- Pinion of a loose compound gear in a micro servo, running at 2,900 rpm on another gear's shank. The shank is 0.99 mm, with a 0.25 mm fillet at its upper end, and turns the same way at 269 rpm.
- Datum: underside of the thin wheel that it carries, z = 0. That wheel is 0.4 thick, with a hole toothed for a 7-tooth stub 2.4 across and a recess 3.1 × 0.1 underneath.
- Drives a 23-tooth wheel, module 0.3, 25°, shift −0.45, axis 4.5 away, between z 0.65 and 1.15. About 9 N at stall.
- Thrust faces: a bush at −0.03, the upper gear at 1.40.
- Greased. 10,000 a year.

Nine newtons on half a millimetre of face asks for hard flanks, while fixing the wheel asks for soft metal. Case-hardening 16MnCr5 gives both: the teeth are hardened and the stub is left soft for staking.

The blank is turned and reamed, then hobbed with 7 teeth at +0.45 shift, which avoids undercut at 25°. Over the lowest 0.4 mm the teeth are turned down to 2.4 mm. They drive the wheel by shape, and a 3 × 0.1 mm head spun into its recess keeps it on.

The bore is 1.02 mm, 0.03 mm over the shank, and leaves 0.3 mm of metal under the tooth roots. Its upper mouth is countersunk 0.15 mm for the shank's fillet. At 1.37 mm long, the pinion has 0.03 mm to the bush below and about half that above, where its mouth meets the fillet first.

The part in CadQuery (millimetres):

```python
"""Second pinion."""

import math
import cadquery as cq

TOP_H = 5.6
MODULE = 0.3
PRESSURE_ANGLE = 25  # no undercut on 7 teeth
SHIFT = 0.45  # plus on the pinions, minus on the wheels
BACKLASH = 0.006  # off each tooth
STAGES = [(7, 22), (7, 23), (7, 23), (7, 23), (8, 24)]  # pinion and wheel teeth, from the motor on
TOPPING = 0.1  # off a pinion's diameter, to keep a land on the teeth
STUB_D = {7: 2.4, 8: 2.7}  # a pinion's teeth are turned down to this where its wheel sits
STAKE_D = 3  # the stubs of gears 1 and 2 are spun over their thin wheels, on a mandrel and flush in a recess
STAKE_H = 0.1
FACES = [0.4, 0.4, 0.5, 0.9, 1.9]  # wheel widths, from the motor on
WHEEL_GAP = 0.25  # outlasts the end play and tilt of two gears
GEAR_PLAY = 0.03  # at each thrust face on an arbor
BEARING_W = 2
BEARING_LIP = 0.3
HUB_H = 0.1
BEARING_TOP_Z = TOP_H - BEARING_LIP
BEARING_Z = BEARING_TOP_Z - BEARING_W
OUTPUT_WHEEL_TOP = BEARING_Z - HUB_H
WHEEL_Z = [OUTPUT_WHEEL_TOP - sum(FACES[k:]) - WHEEL_GAP * (4 - k) for k in range(5)]
SECOND_PINION_L = WHEEL_Z[3] - WHEEL_Z[1] - GEAR_PLAY
PIVOT_LEAD_IN = 0.15  # on the pivots' ends and in the bores of gears 1 and 2
LOOSE_BORE = 1.02  # of gears 1 and 2


def polar(radius, degrees):
    return (radius * math.cos(math.radians(degrees)), radius * math.sin(math.radians(degrees)))


def pinion_tip(teeth):
    return MODULE * (teeth + 2 + 2 * SHIFT) - TOPPING


def gear_outline(teeth, shift, tip_d, backlash=BACKLASH):
    """Involute teeth, the first one on +x."""
    pressure = math.radians(PRESSURE_ANGLE)
    base_r = MODULE * teeth / 2 * math.cos(pressure)
    root_r = MODULE * (teeth / 2 - 1.25 + shift)
    involute = lambda angle: math.tan(angle) - angle
    half = (math.pi / 2 + 2 * shift * math.tan(pressure) - backlash / MODULE) / teeth + involute(pressure)
    last = math.acos(2 * base_r / tip_d)
    flank = [(base_r / math.cos(a), math.degrees(half - involute(a))) for a in (last * f for f in (0, 0.45, 0.7, 0.87, 1))]
    foot, tip, pitch = flank[0][1], flank[-1][1], 360 / teeth
    outline = cq.Workplane("XY").moveTo(*polar(root_r, -foot))
    for k in range(teeth):
        at = k * pitch
        outline = (
            outline.lineTo(*polar(base_r, at - foot))
            .spline([polar(r, at - a) for r, a in flank[1:]], includeCurrent=True)
            .threePointArc(polar(tip_d / 2, at), polar(tip_d / 2, at + tip))
            .spline([polar(r, at + a) for r, a in reversed(flank[:-1])], includeCurrent=True)
            .lineTo(*polar(root_r, at + foot))
            .threePointArc(polar(root_r, at + pitch / 2), polar(root_r, at + pitch - foot))
        )
    return outline.close()


def pinion(teeth, length, stub):
    """A pinion; over the length stub its teeth are turned down to take a wheel."""
    seat_r = STUB_D[teeth] / 2
    turned = cq.Workplane("XY").circle(2 * seat_r).circle(seat_r).extrude(stub)
    return gear_outline(teeth, SHIFT, pinion_tip(teeth)).extrude(length).cut(turned)


stage = 2
length = SECOND_PINION_L

body = pinion(STAGES[stage][0], length, FACES[stage - 1])
stake = cq.Workplane("XY").circle(STAKE_D / 2).extrude(STAKE_H)

result = (
    body.union(stake)
    .faces(">Z")
    .workplane(origin=(0, 0, 0))
    .cskHole(LOOSE_BORE, LOOSE_BORE + 2 * PIVOT_LEAD_IN, 90)
)
```
